Three of these per robot reducer, 9,000 a year, turn at 600 rpm and make two discs orbit. Heights count from the reducer's arm-side face; a bracket closes the top at 88.

- Discs: 10.9 mm thick, middles at 38.0 and 49.0, orbiting 1.5 mm in opposite directions. Between disc and crank run caged rollers, 9 mm long, on a 28 mm track.
- Taper bearings: 17 mm bore, cones at 19.5 to 31.5 and 55.8 to 67.8. A 1 mm washer of 17.8 mm bore lies between each cone and the crank's shoulder.
- Gear: stands on the upper cone and is driven from 74.5 to 78.8 by a side-fit spline of 14 teeth, module 1, 25°. A DIN 471 17 × 1 circlip holds it down. The upper cone goes on over this end.

Each disc loads the crank with 5.4 kN, or 27 kN in a shock. Shock torque is 33 Nm.

Rollers run straight on the eccentrics, which therefore need a hard skin over a tough core: 16MnCr5, carburised 0.8 mm deep to 60 HRC. The shaft is turned from bar, its eccentrics in offset jaws, the spline is hobbed, and journals and eccentrics are ground after hardening.

The eccentrics are 28 mm across, thrown 1.5 mm to opposite sides, and leave at least 10 mm of track between their edges for the 9 mm rollers. A relief between them gives the grinding wheel its run-out.

Journals of 17.012 mm hold the cones tight. Their relief radii end at 17.8 mm, so the washers lie flat on the shoulders.

The spline is 16.8 mm outside and passes through the 17 mm cone. Below it a 14.6 mm neck lets a hob of up to 40 mm diameter run out before it touches the journal; a 50 mm hob would nick the journal's end. That neck is the thinnest part of the drive: 33 Nm gives 54 MPa of shear. Centre holes at both ends carry the shaft for grinding.

CAD program (CadQuery, mm):

```python
"""Crankshaft. Heights are those of the reducer; the lower eccentric points along x."""

import math
import cadquery as cq

LEAD = 0.5  # chamfer on bores, spigots and edges
DRILL_POINT = 140
MID_Z = 43.5  # between the two discs
PIN_RING_W = 22  # between the crank's shoulders, before SHOULDER_RISE
THROW = 1.5  # of each eccentric
ECCENTRIC_D = 28
ECCENTRIC_NECK = (23.6, 1)  # diameter and width of the relief between the eccentrics
SHOULDER_RISE = 0.3  # the upper shoulder lies so much further from MID_Z than the lower: the crank sinks as its upper bearing is wider (ISO 492: T +0.2)
JOURNAL_D = 17.012  # m5 in the cones
JOURNAL_RELIEF = (16.6, 1.2)  # diameter and width of the round grinding reliefs
JOURNAL_L = 13.5  # from the eccentrics: under the thrust washer and the whole cone
CRANK_NECK_D = 14.6  # the spline's hob runs out over it, short of the journal
CRANK_NECK_ROOT = JOURNAL_RELIEF[1] / 2
CRANK_END_Z = 83.5
CENTRE_HOLE = (2, 4.5, 5)  # pilot, mouth, depth: DIN 332 A 2 x 4.25, sunk a little deeper to a mouth of 4.5
SPLINE_D = 16.8  # passes through the cone
SPLINE = dict(module=1, teeth=14, pressure_angle=25, shift=1.65)  # stub teeth, one module deep
SPLINE_Z0 = 74.5
SHAFT_CLIP = dict(groove=16.2, slot=1.1)
GEAR_Z1 = 80
DISH_DEPTH = 1.2
RING_Z0, RING_Z1 = MID_Z - PIN_RING_W / 2, MID_Z + PIN_RING_W / 2
SHOULDER_Z1 = RING_Z1 + SHOULDER_RISE
GEAR_HUB_Z1 = GEAR_Z1 - DISH_DEPTH


def polar(radius, angle, centre=(0, 0)):
    return centre[0] + radius * math.cos(math.radians(angle)), centre[1] + radius * math.sin(math.radians(angle))


def turned(points):
    """A piece turned about z from half its section."""
    return cq.Workplane("XZ").polyline(points).close().revolve(360, (0, 0, 0), (0, 1, 0))


def blind_hole(d, depth, sink, angle=90):
    """A hole down from z = 0 with its chamfer and drill point."""
    r = d / 2
    return turned([
        (0, 0), (sink / 2, 0), (r, (d - sink) / 2 / math.tan(math.radians(angle / 2))), (r, -depth),
        (0, -depth - r / math.tan(math.radians(DRILL_POINT / 2)))])


def half_tooth(radius, module, teeth, pressure_angle, shift):
    """Half the angle that an involute tooth takes up at this radius."""
    alpha, pitch_r = math.radians(pressure_angle), module * teeth / 2
    here = math.acos(pitch_r * math.cos(alpha) / radius)
    thick = module * (math.pi / 2 + 2 * shift * math.tan(alpha))
    return math.degrees(thick / (2 * pitch_r) + math.tan(alpha) - alpha - math.tan(here) + here)


def root_radius(module, teeth, shift, **_):
    return module * (teeth / 2 + shift - 1.25)


def toothed(gear, tip_r, flank_r, root_r):
    """An outline with involute flanks from flank_r to tip_r and round roots; one tooth points along x."""
    pitch, radii = 360 / gear["teeth"], (flank_r, (flank_r + tip_r) / 2, tip_r)
    outline = cq.Workplane("XY").moveTo(*polar(flank_r, -half_tooth(flank_r, **gear)))
    for k in range(gear["teeth"]):
        rise, fall = [[polar(r, k * pitch + side * half_tooth(r, **gear)) for r in radii] for side in (-1, 1)]
        outline = (
            outline.threePointArc(rise[1], rise[2])
            .threePointArc(polar(tip_r, k * pitch), fall[2])
            .threePointArc(fall[1], fall[0])
            .threePointArc(polar(root_r, (k + 0.5) * pitch), polar(flank_r, (k + 1) * pitch - half_tooth(flank_r, **gear)))
        )
    return outline.close()


journal, relief, neck, spline = JOURNAL_D / 2, JOURNAL_RELIEF[0] / 2, CRANK_NECK_D / 2, SPLINE_D / 2
low, high = RING_Z0 - JOURNAL_L, SHOULDER_Z1 + JOURNAL_L
waist, bead, cove = ECCENTRIC_NECK[0] / 2, ECCENTRIC_NECK[1] / 2, JOURNAL_RELIEF[1] / 2
rise = math.sqrt(cove**2 - (relief + cove - journal) ** 2)
pilot, mouth, depth = CENTRE_HOLE
root = root_radius(**SPLINE)

spline_end = toothed(SPLINE, spline, root + 0.15, root).extrude(CRANK_END_Z - SPLINE_Z0).translate((0, 0, SPLINE_Z0))
spline_end = spline_end.intersect(turned([  # chamfered end, clear of the tips
    (0, SPLINE_Z0 - 1), (spline + 1, SPLINE_Z0 - 1), (spline + 1, CRANK_END_Z - LEAD - 1),
    (spline - LEAD, CRANK_END_Z), (0, CRANK_END_Z)]))
floor, top = SHAFT_CLIP["groove"] / 2, GEAR_HUB_Z1 + SHAFT_CLIP["slot"]
spline_end = spline_end.cut(turned([(floor, GEAR_HUB_Z1), (journal, GEAR_HUB_Z1), (journal, top), (floor, top)]))  # DIN 471 groove

crank = (  # journals and reliefs
    cq.Workplane("XZ")
    .moveTo(0, low)
    .lineTo(journal - LEAD, low)
    .lineTo(journal, low + LEAD)
    .lineTo(journal, RING_Z0 - cove - rise)
    .threePointArc((relief, RING_Z0 - cove), (relief + cove, RING_Z0))
    .lineTo(waist + bead, MID_Z - bead)
    .threePointArc((waist, MID_Z), (waist + bead, MID_Z + bead))
    .lineTo(relief + cove, SHOULDER_Z1)
    .threePointArc((relief, SHOULDER_Z1 + cove), (journal, SHOULDER_Z1 + cove + rise))
    .lineTo(journal, high - LEAD)
    .lineTo(journal - LEAD, high)
    .lineTo(neck + CRANK_NECK_ROOT, high)
    .threePointArc(
        polar(CRANK_NECK_ROOT, 225, (neck + CRANK_NECK_ROOT, high + CRANK_NECK_ROOT)),
        (neck, high + CRANK_NECK_ROOT),
    )
    .lineTo(neck, SPLINE_Z0)
    .lineTo(0, SPLINE_Z0)
    .close()
    .revolve(360, (0, 0, 0), (0, 1, 0))
)
for throw, z0, z1, end in ((THROW, RING_Z0, MID_Z - bead, "<Z"), (-THROW, MID_Z + bead, SHOULDER_Z1, ">Z")):
    eccentric = cq.Workplane("XY", origin=(throw, 0, z0)).circle(ECCENTRIC_D / 2).extrude(z1 - z0)
    crank = crank.union(eccentric.faces(end).edges().chamfer(LEAD))
crank = crank.union(spline_end)

centre_hole = blind_hole(pilot, depth, mouth, angle=60)
crank = crank.cut(centre_hole.translate((0, 0, CRANK_END_Z)))
crank = crank.cut(centre_hole.rotate((0, 0, 0), (1, 0, 0), 180).translate((0, 0, low)))

result = crank
```
